This stub axle carries one driven wheel of a rail cart between two bearings, and takes torque from a coupling at its inner end. Positions are along the axis; plus is outward.

- Wheel: 110 mm bore, -15 to +90, pressed on; key 28 x 16 x 90.
- Bearings: 100 mm bore, 46 mm wide, centred at -112 and +138.
- Seal sleeves on 100 mm: -160 to -135, and +90 to +115. A third seal, for a 120 mm shaft, runs directly on the axle from -82 to -70.
- Coupling: 60 mm bore, -327 to -217; key 18 x 11 x 90.
- Outer end: a plate held by two M12 x 30 countersunk screws, at ±28 mm, clamps the bearing ring.

The rail, 200 mm below the axis, pushes up with 96 kN at +39.5, and sideways with up to 10 kN. Peak torque is 2,160 N m. Grease and dust; 120 a year.

Rotating bending and torque call for a tough steel: 42CrMo4, turned, with ground seats and milled key seats.

The outer bearing takes 96 x 151.5 / 250 = 58 kN. At the rail's line that gives 5.7 kN m, and the side force adds up to 1.2: 59 MPa in the keyed 110 mm seat. Peak torque puts 55 MPa of shear in the keyed 60 mm stub.

The diameters step down both ways from a 120 mm collar, so everything goes on from its own end. The collar stops wheel and inner bearing, and its ground surface is the third seal's track. An 80 mm neck leads to the stub.

The inner corners at the five steps have radii, since a crack can start in a sharp one: from rotating bending, 34 MPa at -15 and at +88 before any notch effect, and at the two steps beyond the inner bearing from torque, 51 MPa of shear at -217. The radii are 1.5 mm, which clears the hub's chamfer of 2 mm and the bearing's of 2.1, but 0.8 mm at -217, where the coupling's bore has a chamfer of only 1 mm.

The wheel seat ends at +88 and the axle at +160, 2 mm and 1 mm short of hub and bearing. The end plate therefore clamps bearing, sleeve and hub, and not the axle itself. Both key seats lie in one line. Centres in both ends serve turning and grinding.

CAD program (CadQuery, mm):

```python
"""Drive axle."""

import math
import cadquery as cq

GAUGE, FLANGE_PLAY = 1435, 11  # standard gauge, P38 rail
WHEEL_X = (GAUGE - FLANGE_PLAY) / 2  # the flange's face: zero of every piece on the axle
HUB_IN = -15
HUB_OUT = 90
WHEEL_SEAT, WHEEL_PRESS, WHEEL_KEY = 110, 0.09, (28, 16, 90, 10)  # DIN 6885: width, height, length, depth in the shaft
WHEEL_BEARING = (100, 180, 46)  # 22220
HOUSING_X = (600, 850)
INNER_Z, OUTER_Z = (x - WHEEL_X for x in HOUSING_X)
WHEEL_SEAL = (120, 150, 12)
SLEEVE_L = 25
KEEPER_SCREW = 28
KEEPER_THREAD = (24, 31)
BEARING_FIT, COUPLING_FIT, CENTRE_D = 0.02, 0.05, 8  # m6 on the journals, r6 in the couplings
COUPLING_BORE, COUPLING_SEAT, COUPLING_KEY = 60, 110, (18, 11, 90, 7)  # DIN 6885
COUPLING_TO = 495
AXLE_NECK = 80
ROOT_R, STUB_ROOT_R = 1.5, 0.8  # in the steps' inner corners; the chamfers there are 2 on the hub, 2.1 on the bearing and 1 on the coupling
WHEEL_KEY_Z = (HUB_IN + HUB_OUT) / 2 - 1
AXLE_KEY_Z = COUPLING_TO - COUPLING_SEAT / 2 - WHEEL_X
TAP_DRILL = {5: 4.2, 6: 5, 8: 6.8, 10: 8.5, 12: 10.2, 16: 14, 20: 17.5, 24: 21}


def chamfered(points):
    """A closed row of points; a third number cuts that corner off by so much."""
    out = []
    for before, here, after in zip([points[-1], *points], points, [*points[1:], points[0]]):
        if len(here) == 2:
            out.append(tuple(here))
            continue
        for other in (before, after):
            share = here[2] / math.dist(here[:2], other[:2])
            out.append(tuple(a + (b - a) * share for a, b in zip(here[:2], other[:2])))
    return out


def turned(points):
    """A round piece along Z, from half its section as (radius, z)."""
    return cq.Workplane("XZ").polyline(chamfered(points)).close().revolve(360, (0, 0), (0, 1))


def blind_hole(size, thread, depth):
    """A tapped hole down from z = 0, with the tap drill's point."""
    core = TAP_DRILL[size] / 2
    return turned([(0, 0), (size / 2, 0), (size / 2, -thread), (core, -thread), (core, -depth), (0, -depth - 0.6 * core)])


def key_seat(shaft_d, key, z):
    """The slot of a round-ended key, on the +X side of a shaft along Z."""
    width, height, length, depth = key
    return cq.Workplane("YZ", origin=(shaft_d / 2 - depth, 0, z)).slot2D(length, width, 90).extrude(height)


JOURNAL_OUT, JOURNAL_IN = OUTER_Z + WHEEL_BEARING[2] / 2, INNER_Z - WHEEL_BEARING[2] / 2
KEEPER_SCREWS = [(0, -KEEPER_SCREW), (0, KEEPER_SCREW)]


def axle_profile():
    journal, seat, collar, stub = (WHEEL_BEARING[0] + BEARING_FIT) / 2, (WHEEL_SEAT + WHEEL_PRESS) / 2, WHEEL_SEAL[0] / 2, (COUPLING_BORE + COUPLING_FIT) / 2
    end, shoulder, neck = JOURNAL_IN - SLEEVE_L - 3, JOURNAL_IN + WHEEL_BEARING[2], COUPLING_TO - WHEEL_X
    return [(0, neck - COUPLING_SEAT), (stub, neck - COUPLING_SEAT, 1.5), (stub, neck), (AXLE_NECK / 2, neck, 1), (AXLE_NECK / 2, end),
            (journal, end, 1.5), (journal, shoulder), (collar, shoulder, 1.5), (collar, HUB_IN, 0.5), (seat, HUB_IN), (seat, HUB_OUT - 2, 1.5), (journal, HUB_OUT - 2),
            (journal, JOURNAL_OUT - 1, 1.5), (0, JOURNAL_OUT - 1)]


def centre_hole(z, way):
    """A DIN 332 centre in the end of a shaft, as a cone."""
    return turned([(0, z), (CENTRE_D / 2, z), (0, z + way * CENTRE_D / 2 * math.sqrt(3))])


points = axle_profile()
shaft = turned(points)

for r, z in [corner for corner in points if corner[0] and len(corner) == 2]:  # the inner corners; the outer ones have chamfers
    shaft = (
        shaft.edges("%CIRCLE")
        .filter(lambda e: abs(e.Center().z - z) < 0.1 and abs(e.radius() - r) < 0.1)
        .fillet(STUB_ROOT_R if r < AXLE_NECK / 2 else ROOT_R)
    )

for x, y in KEEPER_SCREWS:
    shaft = shaft.cut(blind_hole(12, *KEEPER_THREAD).translate((x, y, JOURNAL_OUT - 1)))

shaft = (
    shaft.cut(centre_hole(points[0][1], 1))
    .cut(centre_hole(points[-1][1], -1))
    .cut(key_seat(WHEEL_SEAT, WHEEL_KEY, WHEEL_KEY_Z))
    .cut(key_seat(COUPLING_BORE, COUPLING_KEY, AXLE_KEY_Z))
)

result = shaft
```
